- Closes a notch in the side wall of a photometer's sample well against room light. Users take it out by hand, with the lid open, to lead tubes in.
- Datum: middle of the notch's floor, in mm.
- Notch: 48 wide at the floor, corners of radius 10, each side leaning outward 1°.
- Groove round the notch: 1.4 deeper than its outline at the sides and floor, open at the top. It is 1.9 wide at the floor and widens upward.
- The wall's rim crosses the notch 72 above the floor at mid-width and falls 22° toward the front. The lid shuts just above it, so nothing may stand proud.
- No load but its own weight. Water and ethanol are spilt here, and stray light must not be reflected.
- 1,500 a year.

A flat plate that drops into the groove does the whole job: it needs no fastener, and its own weight keeps it down. I cut it by laser from 1.5 mm 5052 aluminium, which needs no tool of its own, then tumble it and anodise it black so that it reflects little light.

The outline follows the notch, 1.1 mm larger at the sides. That leaves 0.3 mm of play on each side in the 1.4 mm groove. Even pushed fully to one side, the plate still laps the other edge by 1.1 − 0.3 = 0.8 mm, so no gap opens. The sides lean outward with the notch, so the plate comes free as soon as it is lifted.

The lower corners have a radius of 11.4 mm to match the groove. The top edge is cut at 22° and lies flush with the rim when the plate rests on the groove's floor, so the lid can shut.

CAD program (OpenSCAD, mm):

```openscad
// Side blank. Slides down a groove in the side notch and shuts out room light; it is taken out to lead tubes in.
// Drawn with x toward the front, y up and z out of the well. The middle of the notch's floor is at x = 211.5, y = 114;
// on the groove's floor the plate sits 0.3 lower than drawn.

$fn = 96;

DRAFT = 1;
TOP = 215;
CROWN_Y = 118;
CROWN_R = 165;
SLOPE = 22;
REBATE = 4;
NOTCH_Y = 211.5;
NOTCH_W = 48;
NOTCH_Z = 114;
NOTCH_R = 10;
BLANK_LAP = 1.4;
BLANK_PLAY = 0.3;
SHEET = 1.5;

// All that lies under the crown and the slope.
module roof(d) {
    centre = [CROWN_Y, TOP - CROWN_R];
    crown = [for (a = [90 - SLOPE : 165 - SLOPE])
        centre + (CROWN_R - d) * [cos(a), sin(a)]];
    slope_end = crown[0] + 260 * [cos(SLOPE), -sin(SLOPE)];
    polygon(concat(
        crown,
        [[crown[len(crown) - 1].x, 0], [slope_end.x, 0], slope_end]
    ));
}

module notch_outline(top) {
    flare = (top - NOTCH_Z) * tan(DRAFT);
    polygon([
        [NOTCH_Y - NOTCH_W / 2, NOTCH_Z],
        [NOTCH_Y + NOTCH_W / 2, NOTCH_Z],
        [NOTCH_Y + NOTCH_W / 2 + flare, top],
        [NOTCH_Y - NOTCH_W / 2 - flare, top]
    ]);
}

module rounded(r) {
    offset(r = r) offset(delta = -r) children();
}

linear_extrude(SHEET)
    intersection() {
        rounded(NOTCH_R + BLANK_LAP)
            offset(delta = BLANK_LAP - BLANK_PLAY)
                notch_outline(240);
        roof(REBATE - BLANK_PLAY);
    }
```
